Someone runs up to a mower and hits its stop: a press anywhere on this cap must open the switch. Datum: floor of the well it sits in, on the axis, z up, mm.

- Well: 59 x 72, corners radius 7; the surface around it is at z 10.5.
- Well floor 2 thick, with four 7 mm holes at (±21.5, ±28). Washers of 9 mm, on 2.9 mm screws from below, can hold the cap in.
- Switch plunger: 6 diameter, top at z 15.6 at rest, opens after 1, travels 5.
- Spring: 22 outside, round the switch, 15.6 long when fitted, 6 to 9 N.
- Cap travel 4.
- It must stand at least 5 proud, and never jam on grit or ice.
- Outdoors; 2,000 a year.

A guided button jams when it is hit at one edge or when grit gets in. This cap has no guide. It stands on the spring, and four 5.8 mm legs hang loosely in the 7 mm holes, so it may tilt.

The worst press is at one long edge. That edge lands after 4 mm while the far legs' washers hold, and the middle moves 4 x 21.5 / (21.5 + 28.5) = 1.7 mm. The switch needs 1 mm.

The cap is 57 x 70 mm, 1 mm clear of the well all round, and its top is at z 18, 7.5 mm proud. The skirt ends 4 mm above the floor and so sets the travel. The legs end level with the floor's underside, where the washers stop them.

ASA keeps its colour in the sun. The top is 2.4 mm thick, a low ring inside centres the spring, and everything draws one way, so the mould is two plain halves.

The model, in CadQuery:

```python
"""Stop cap. Here z counts from the ground, so the well's floor is at 315."""

import cadquery as cq

HEIGHT = 333
DRAFT = 1.5
RIB_DRAFT = 0.6
RIB_ROOT = 0.5
PILOT = {2.2: 1.7, 2.9: 2.3, 3.5: 2.8, 4.2: 3.3}  # holes for thread-forming screws
PANEL_WALL = 2.4
CAP_X = 57
CAP_Y = 70
CAP_CORNER = 6
CAP_TRAVEL = 4
WELL_Z = 315
WELL_WALL = 2
CAP_LEG_D = 5.8
CAP_LEGS = [(x, y) for x in (-21.5, 21.5) for y in (-28, 28)]
SPRING_D = 22


def level(z):
    return cq.Workplane("XY", origin=(0, 0, z))


def cap_plan(grow=0):
    return cq.Sketch().rect(CAP_X + 2 * grow, CAP_Y + 2 * grow).vertices().fillet(CAP_CORNER + grow)


WELL_FOOT, CAP_UNDER = WELL_Z - WELL_WALL, HEIGHT - PANEL_WALL
CAP_RIM = WELL_Z + CAP_TRAVEL


def on_underside(edge):
    return abs(edge.Center().z - CAP_UNDER) < 1e-3


cap = (
    level(CAP_RIM)
    .placeSketch(cap_plan())
    .extrude(HEIGHT - CAP_RIM, taper=DRAFT)
    .faces(">Z")
    .edges()
    .fillet(2.5)
)
pocket = level(CAP_RIM).placeSketch(cap_plan(-2)).extrude(CAP_UNDER - CAP_RIM, taper=DRAFT)
cap = cap.cut(pocket).edges().filter(on_underside).fillet(PANEL_WALL / 2)

# Washers on its legs keep it in, and a ring seats its spring
legs = (
    cq.Workplane(cq.Plane(origin=(0, 0, CAP_UNDER), xDir=(1, 0, 0), normal=(0, 0, -1)))
    .pushPoints(CAP_LEGS)
    .circle(CAP_LEG_D / 2)
    .extrude(CAP_UNDER - WELL_FOOT, taper=RIB_DRAFT)
)
ring = level(CAP_UNDER - 2).circle((SPRING_D + 3.4) / 2).extrude(2)
cap = (
    cap.union(legs)
    .union(ring)
    .edges("%CIRCLE")
    .filter(lambda e: on_underside(e) and e.radius() > CAP_LEG_D / 2 - 0.01)  # not the pocket's corners
    .fillet(RIB_ROOT)
)

pilots = (
    level(WELL_FOOT)
    .pushPoints(CAP_LEGS)
    .circle(PILOT[2.9] / 2)
    .extrude(CAP_UNDER - 0.5 - WELL_FOOT, taper=RIB_DRAFT)
)
spring_seat = level(CAP_UNDER - 2).circle((SPRING_D + 0.8) / 2).extrude(2)

result = cap.cut(pilots).cut(spring_seat)
```
